An inductive sensor, rated 3 mm on steel, must see the steel head of an M6 screw each time a ring comes round, and nothing else. Please design the piece that holds that head out from its block.

The head's underside sits 16.5 mm from the block's face. The head is 10 mm across and 6 mm high, and stands 1.6 mm from the sensor at the index; as the ring turns it passes 1.3 mm away at the closest. The screw is tightened to 5 N m. Beside it the block has a raised hub whose edge is 6 mm from the screw's axis.

A careless tool may hit the head sideways with 150 N, and the joint should not open. The air carries coolant mist. Quantity: 200 a year.

The sensor decides the material. It detects aluminium at roughly 0.4 of its rated distance, about 1.2 mm, so even 1.3 mm away an aluminium sleeve stays unseen and only the steel head switches. It is turned from 6061-T6 bar and anodised.

The outside is 10 mm, the same as the head, which supports the head fully and clears the hub by 1 mm. That width also keeps the joint shut. The screw clamps with about 5 / (0.2 × 0.006) = 4.2 kN, and a ring of 10 by 6.2 mm opens only at 4,200 × 1.73 mm = 7.3 N m. The knock, 22.5 mm out, makes 3.4 N m.

The 6.2 mm bore centres the piece on its screw, and 0.3 mm chamfers at both ends help the screw in.

The part in build123d (millimetres):

```python
"""Spacer."""

from build123d import *

LEAD_IN = 0.3  # chamfer where a piece enters
SPACER_D, SPACER_L = 10, 16.5
SPACER_BORE = 6.2  # centres it on its screw
ON_BASE = (Align.CENTER, Align.CENTER, Align.MIN)

with BuildPart() as spacer:
    Cylinder(SPACER_D / 2, SPACER_L, align=ON_BASE)
    Hole(SPACER_BORE / 2)
    chamfer(spacer.edges().filter_by(GeomType.CIRCLE).group_by(SortBy.RADIUS)[0], LEAD_IN)

result = spacer.part
```
